Servos sit inside the wings and tail of an unmanned aircraft and must come out from below without opening the panel. Each is carried by the lid of its opening. Sizes in mm from the opening's centre, x along the servo's shaft.

- Opening: 105 in diameter, in a skin 0.25 or 0.7 thick.
- A metal frame behind the skin has M3 threads at x ±18, y ±35.
- The servo lies on the lid's inner face. It has M3 threads at x -30 and 16, y ±15.
- Its shaft runs 13 above that face. A lever 5 thick, centred at x 28.5 and up to 18 wide, reaches out through the lid and swings up to about 41° either way.
- Peak torque about the shaft: 12 N·m.
- It lies in the airstream, in rain and sun.
- 240 a year.

The lid is both a cover and the servo's mount. The peak torque goes into the frame through screws 70 mm apart: 12/0.07 = 171 N on each row of two, about 86 N a screw. A flat sheet can carry that, because the servo's case stiffens its middle and the frame its edge.

I use 1 mm 5052-H32, cut by laser and painted against the weather. The sheet stands less than a millimetre proud of the skin. The disc is 104 mm, half a millimetre clear all round.

The slot for the lever is 8 mm wide, 1.5 mm clear on each side, and 56 mm long. At 41° the lever's middle crosses the lid 11 mm off centre, so its full width still passes. All eight screw holes are 3.4 mm. Four hold the servo to the lid and four the lid to the frame, so both come out together.

CAD program (CadQuery, mm):

```python
"""Servo hatch."""

import cadquery as cq

SKIN_WALL = 1
CLEAR = {3: 3.4, 4: 4.5, 5: 5.5, 6: 6.6, 8: 9}  # clearance holes
HATCH_D = 104
HATCH_SCREWS = [(x, y) for x in (-18, 18) for y in (-35, 35)]


class Servo:
    """A servo with its arm and its angle joints to DIN 71802."""
    case = (-38, 24, 44, 26)  # back, front, width, thickness
    screws = tuple((x, y) for x in (-30, 16) for y in (-15, 15))
    lever = 5  # thickness of the arm


SERVO_NOSE = 2
LEVER_T = Servo.lever


def make_hatch():
    """Carries a servo: x along its shaft, z into the panel."""
    slot = (
        cq.Workplane("XY")
        .center(Servo.case[1] + SERVO_NOSE + LEVER_T / 2, 0)
        .slot2D(56, LEVER_T + 3, 90)
        .extrude(SKIN_WALL)
    )
    screws = (
        cq.Workplane("XY")
        .pushPoints([*HATCH_SCREWS, *Servo.screws])
        .circle(CLEAR[3] / 2)
        .extrude(SKIN_WALL)
    )
    return cq.Workplane("XY").circle(HATCH_D / 2).extrude(SKIN_WALL).cut(slot).cut(screws)


result = make_hatch()
```
